Datum: shaft axis and front end face. Seen from the rear, angles run from the right-hand horizontal over the top.

- Job: carries a motor's stator and end shields, and takes 900 W into coolant.
- Stator core: 125 mm across, from 32 to 132.8 mm; 85 N m, up to 120 °C. It enters from the rear, guided by a 6 mm key on top, at 112 to 140 mm.
- Shields: at 0 and 221 mm, spigots 113 mm (front) and 125 mm (rear), each with eight M6 on a 138 mm circle, 30° and 60° in every quarter. Gaskets need a 0.8 mm gap.
- Coolant: 2 l/min, in and out at the rear, radius 67.3 mm, 129.5° and 138.5°.
- Terminal box: seat 71 mm above the axis, four M5 on 68 x 75 mm about 162 mm; leads pass at 194 mm.
- Vehicle bracket: four M6 on either side, at 44 and 188 mm, 34.5 mm above and below the axis.
- Outdoors, from -30 °C.
- 1,500 a year.

Coolant has to run round the stator without a joint near it, so the wall itself holds the passages. Extruded 6063-T6 gives 14 straight channels of 8 x 3 mm, with 2.2 mm of wall outside and 2.4 mm towards the stator. None lies in the top, from 53° to 127°, which leaves solid metal for the key, the lead window and the box's screws.

Grooves 9 mm deep, milled in the end faces, link the channels in series. The rear ones run between the bolts; the front ones step in to a radius of 61 mm to pass inside them. A recess of 0.8 mm seats each gasket, with bare stops left round the bolts.

Six ribs and a flat top give the M6 threads metal beyond the 140 mm round wall. The stator's seat is bored 0.18 mm under size and the housing is shrunk on. At 120 °C about 0.04 mm is left, enough for some 370 N m.

The part in FreeCAD (millimetres):

```python
"""Housing. z runs rearward along the shaft from the front end face; y points to the motor's top."""

import FreeCAD as App
import Part
from FreeCAD import Vector
import math

FRAME = 142  # over the ribs
HALF = FRAME / 2  # also the shaft's height
HOUSING_L = 221
WALL_D = 140  # the round wall between the ribs
BOLT_CIRCLE = 138
BOLT_ANGLES = [quarter + a for quarter in (0, 90, 180, 270) for a in (30, 60)]
RIB_AT = BOLT_CIRCLE / 4  # each rib carries a bolt
RIB_W = 14
TOP_W = 94  # the flat under the terminal box
RIB_EDGE_R, RIB_ROOT_R, TOP_EDGE_R = 1.5, 3.5, 3
RIB_HOLES = (44, 188)
FRONT_BORE, WINDING_BORE, RELIEF_BORE, REAR_BORE = 113, 122, 125.6, 125
END_BORE_L, LEAD_IN = 12, (1, 2.3)  # the spigots' seats, and their lead-ins across and along
STATOR_SHRINK = 0.18  # the housing is shrunk on at 150 C, and still grips at 120 C
WINDOW_AT, WINDOW_L, WINDOW_W, WINDOW_R = 194, 32, 56, 5.5  # the way into the terminal box
CHANNEL_AT, CHANNEL_T, CHANNEL_W = 66.3, 3, 8  # voids of the extrusion
FAR_CHANNELS = (-80, -49, -40, -10, 10, 40, 49)
CHANNEL_ANGLES = [*(180 - a for a in FAR_CHANNELS[::-1]), *(360 + a for a in FAR_CHANNELS)]  # the first two are fed from the ports
TURN_AT, TURN_DEPTH = 61, 9  # grooves in the end faces join the channels in series; the front ones pass inside the bolts
FEED_AT, FEED_D, FEED_ANGLES = 67.3, 5, (129.5, 138.5)  # the widened rear mouths of the first two channels
JACKET_GAP = 0.8
RECESS_D, RECESS_R, STOP_W = 146, 3.2, 8.4  # the gasket's seat; round each bolt the shield bears on a stop of bare metal
END_TAP = (6, 1, 16, 19)
RIB_TAP = (6, 1, 10, 13)
BOX_TAP = (5, 0.8, 13.5, 16)
MOUTH = 0.3  # chamfer of a tapped hole
DRILL_POINT = 140
SHEET, SHEETS = 0.35, 288  # with the bonding varnish
STACK = SHEET * SHEETS
CORE_X = 32
CORE_END = CORE_X + STACK
STATOR_D = 125
KEY_W = 6
KEY_FROM = 112
KEY_TO = 140
KEY_HEAD_W, KEY_HEAD_H, KEY_HEAD_PLAY = 8, 2, 0.2
BOX_L = 118
BOX_X = HOUSING_L - BOX_L / 2
BOX_SCREWS = (68, 75)


def polar(r, angle):
    return Vector(r * math.cos(math.radians(angle)), r * math.sin(math.radians(angle)), 0)


def turned(x, y, angle):
    d = polar(1, angle)
    return Vector(x * d.x - y * d.y, x * d.y + y * d.x, 0)


def section(points):
    """Half a section about z, from (radius, z) points."""
    corners = [Vector(r, 0, z) for r, z in points]
    return Part.Face(Part.makePolygon(corners + corners[:1]))


def core_of(points):
    """The section of a bore, closed along the axis."""
    return section([(0, points[0][1]), *points, (0, points[-1][1])])


def point_of(d):
    return d / 2 / math.tan(math.radians(DRILL_POINT / 2))


def tapped(d, pitch, thread, drilled):
    """A blind tapped hole, down from z = 0."""
    core = (d - pitch) / 2
    half = section([(0, 0), (d / 2 + MOUTH, 0), (d / 2, -MOUTH), (d / 2, -thread), (core, -thread), (core, -drilled), (0, -drilled - point_of(2 * core))])
    return half.revolve(Vector(0, 0, 0), Vector(0, 0, 1), 360)


def placed(shape, position, direction):
    """The shape moved to a position, its z axis turned to a direction."""
    placement = App.Placement(position, App.Rotation(Vector(0, 0, 1), direction))
    return shape.transformed(placement.toMatrix())


def arc_about(centre, start, end):
    """Three points of the shorter arc from start to end."""
    middle = (start - centre) + (end - centre)
    return [start, centre + middle * ((start - centre).Length / middle.Length), end]


def arc_at(r, first, last):
    """Three points of an arc about the shaft."""
    return [polar(r, first), polar(r, (first + last) / 2), polar(r, last)]


def outline(pieces, wall_r=0):
    """A face bounded by arcs (three points) and polylines; gaps are closed along the round wall, or else straight."""
    edges = []
    for piece, following in zip(pieces, pieces[1:] + pieces[:1]):
        if len(piece) == 3:
            edges.append(Part.Arc(*piece).toShape())
        else:
            edges.extend(Part.makePolygon(piece).Edges)
        a, b = piece[-1], following[0]
        if (b - a).Length < 1e-6:
            continue
        if all(abs(p.Length - wall_r) < 1e-6 for p in (a, b)):
            edges.append(Part.Arc(*arc_about(Vector(0, 0, 0), a, b)).toShape())
        else:
            edges.append(Part.LineSegment(a, b).toShape())
    return Part.Face(Part.Wire(edges))


def corner(before, point, after, radius):
    """The arc that rounds a corner between two straight sides."""
    u = (before - point).normalize()
    v = (after - point).normalize()
    half = u.getAngle(v) / 2
    centre = point + (u + v).normalize() * (radius / math.sin(half))
    reach = radius / math.tan(half)
    return arc_about(centre, point + u * reach, point + v * reach)


def root(y, side):
    """The arc from the round wall to the side of a rib that runs along x."""
    wall_r = WALL_D / 2
    cy = y + side * RIB_ROOT_R
    centre = Vector(math.sqrt((wall_r + RIB_ROOT_R) ** 2 - cy**2), cy, 0)
    return arc_about(centre, centre * (wall_r / (wall_r + RIB_ROOT_R)), Vector(centre.x, y, 0))


def rib(at, angle):
    """The four rounded corners of a rib, clockwise."""
    upper, lower = at + RIB_W / 2, at - RIB_W / 2
    tip_1, tip_2 = Vector(HALF, upper, 0), Vector(HALF, lower, 0)
    arcs = [
        root(upper, 1),
        corner(Vector(0, upper, 0), tip_1, tip_2, RIB_EDGE_R),
        corner(tip_1, tip_2, Vector(0, lower, 0), RIB_EDGE_R),
        root(lower, -1)[::-1],
    ]
    return [[turned(p.x, p.y, angle) for p in arc] for arc in arcs]


BOLTS = [polar(BOLT_CIRCLE / 2, a) for a in BOLT_ANGLES]


def frame_outline():
    """The extruded section, which both shields repeat: a round wall, six ribs and a flat top."""
    far = RIB_AT + RIB_W / 2
    far_root = math.sqrt((WALL_D / 2) ** 2 - far**2)
    top, foot = Vector(TOP_W / 2, HALF, 0), Vector(far_root, far, 0)
    right = [
        corner(Vector(0, HALF, 0), top, foot, TOP_EDGE_R),
        corner(top, foot, Vector(HALF, far, 0), RIB_ROOT_R),
        *rib(RIB_AT, 0)[1:],
        *rib(-RIB_AT, 0),
        *rib(RIB_AT, -90),
    ]
    left = [[Vector(-p.x, p.y, 0) for p in arc[::-1]] for arc in right[::-1]]
    return outline(right + left, WALL_D / 2)


STATOR_SEAT = (STATOR_D - STATOR_SHRINK) / 2
HOUSING_BORE = [  # lead-ins for the O-rings at both ends; the stator stops on the shoulder
    (FRONT_BORE / 2 + LEAD_IN[0], 0), (FRONT_BORE / 2, LEAD_IN[1]), (FRONT_BORE / 2, END_BORE_L), (WINDING_BORE / 2, END_BORE_L + 2),
    (WINDING_BORE / 2, CORE_X), (STATOR_SEAT, CORE_X), (STATOR_SEAT, CORE_END + 2), (RELIEF_BORE / 2, CORE_END + 4), (RELIEF_BORE / 2, HOUSING_L - END_BORE_L - 2),
    (REAR_BORE / 2, HOUSING_L - END_BORE_L), (REAR_BORE / 2, HOUSING_L - LEAD_IN[1]), (REAR_BORE / 2 + LEAD_IN[0], HOUSING_L)]
BOX_HOLES = [(BOX_X + i * BOX_SCREWS[0] / 2, j * BOX_SCREWS[1] / 2) for i in (-1, 1) for j in (-1, 1)]


def key_outline(width):
    first, last, r = KEY_FROM + KEY_W / 2, KEY_TO - KEY_W / 2, width / 2
    return outline([
        [Vector(-r, HALF, first), Vector(0, HALF, first - r), Vector(r, HALF, first)],
        [Vector(r, HALF, last), Vector(0, HALF, last + r), Vector(-r, HALF, last)],
    ])


CHANNEL_HALF = math.degrees((CHANNEL_W - CHANNEL_T) / 2 / CHANNEL_AT)
REAR_TURNS = list(zip(CHANNEL_ANGLES[2::2], CHANNEL_ANGLES[3::2]))
FRONT_TURNS = [(a + CHANNEL_HALF, b - CHANNEL_HALF) for a, b in zip(CHANNEL_ANGLES[1::2], [*CHANNEL_ANGLES[2::2], CHANNEL_ANGLES[0] + 360])]  # the last one runs over the top
FEEDS = [polar(FEED_AT, a) for a in FEED_ANGLES]


def channel_outline(first, last):
    """Follows the wall from one channel to another, and takes both in."""
    start, end, r = first - CHANNEL_HALF, last + CHANNEL_HALF, CHANNEL_T / 2
    return outline([
        arc_at(CHANNEL_AT + r, start, end),
        [polar(CHANNEL_AT + r, end), turned(CHANNEL_AT, r, end), polar(CHANNEL_AT - r, end)],
        arc_at(CHANNEL_AT - r, end, start),
        [polar(CHANNEL_AT - r, start), turned(CHANNEL_AT, -r, start), polar(CHANNEL_AT + r, start)],
    ])


def front_turn_outline(first, last):
    """In from the end of one channel, past the bolts and out to the next."""
    r = CHANNEL_T / 2
    inset = math.degrees(math.asin(r / (TURN_AT + r)))
    return outline([
        arc_at(TURN_AT + r, first + inset, last - inset),
        [turned(CHANNEL_AT, -r, last), turned(CHANNEL_AT, r, last)],
        arc_about(polar(TURN_AT, last), turned(TURN_AT, r, last), polar(TURN_AT - r, last)),
        arc_at(TURN_AT - r, last, first),
        arc_about(polar(TURN_AT, first), polar(TURN_AT - r, first), turned(TURN_AT, -r, first)),
        [turned(CHANNEL_AT, -r, first), turned(CHANNEL_AT, r, first)],
    ])


def stop_outline(angle):
    """Round a bolt, and on outward into its rib."""
    r, w = RECESS_D / 2, STOP_W / 2
    cy = w + RECESS_R
    centre = Vector(math.sqrt((r - RECESS_R) ** 2 - cy**2), cy, 0)
    flare = arc_about(centre, Vector(centre.x, w, 0), centre * (r / (r - RECESS_R)))
    bolt = BOLT_CIRCLE / 2
    arcs = [
        [Vector(p.x, -p.y, 0) for p in flare[::-1]],
        [Vector(bolt, -w, 0), Vector(bolt - w, 0, 0), Vector(bolt, w, 0)],
        flare,
    ]
    return [[turned(p.x, p.y, angle) for p in arc] for arc in arcs]


def recess_outline():
    """It runs out through the round wall and the flat top."""
    x, top = TOP_W / 4, RECESS_D / 2 + RECESS_R
    y = math.sqrt((RECESS_D / 2) ** 2 - x**2)
    pieces = []
    for angle in BOLT_ANGLES:
        pieces.extend(stop_outline(angle))
        if angle == 60:
            pieces.append([Vector(x, y, 0), Vector(x, top, 0), Vector(-x, top, 0), Vector(-x, y, 0)])
    return outline(pieces, RECESS_D / 2)


housing = frame_outline().extrude(Vector(0, 0, HOUSING_L))
housing = housing.cut([channel_outline(angle, angle).extrude(Vector(0, 0, HOUSING_L)) for angle in CHANNEL_ANGLES])
housing = housing.cut(core_of(HOUSING_BORE).revolve(Vector(0, 0, 0), Vector(0, 0, 1), 360))

recess = recess_outline().extrude(Vector(0, 0, JACKET_GAP))
housing = housing.cut([recess, recess.translated(Vector(0, 0, HOUSING_L - JACKET_GAP))])

housing = housing.cut([front_turn_outline(*pair).extrude(Vector(0, 0, TURN_DEPTH)) for pair in FRONT_TURNS])

rear = Vector(0, 0, HOUSING_L - TURN_DEPTH)
rear_turns = [channel_outline(*pair).extrude(Vector(0, 0, TURN_DEPTH)).translated(rear) for pair in REAR_TURNS]
feeds = [Part.makeCylinder(FEED_D / 2, TURN_DEPTH, p + rear) for p in FEEDS]
housing = housing.cut(rear_turns + feeds)

end_tap, rib_tap, box_tap = tapped(*END_TAP), tapped(*RIB_TAP), tapped(*BOX_TAP)
holes = [placed(end_tap, Vector(p.x, p.y, z), Vector(0, 0, way)) for p in BOLTS for z, way in ((0, -1), (HOUSING_L, 1))]
holes += [placed(rib_tap, Vector(side * HALF, y, z), Vector(side, 0, 0)) for side in (-1, 1) for y in (-RIB_AT, RIB_AT) for z in RIB_HOLES]
holes += [placed(box_tap, Vector(across, HALF, along), Vector(0, 1, 0)) for along, across in BOX_HOLES]
housing = housing.cut(holes)

window = Part.makeBox(WINDOW_W, HALF / 2, WINDOW_L, Vector(-WINDOW_W / 2, HALF / 2, WINDOW_AT - WINDOW_L / 2))
window = window.makeFillet(WINDOW_R, [e for e in window.Edges if e.BoundBox.YLength > 1])
housing = housing.cut(window)

housing = housing.cut(key_outline(KEY_W).extrude(Vector(0, -HALF / 2, 0)))
housing = housing.cut(key_outline(KEY_HEAD_W + KEY_HEAD_PLAY).extrude(Vector(0, -KEY_HEAD_H, 0)))

result = housing.removeSplitter()
Part.show(result)
```
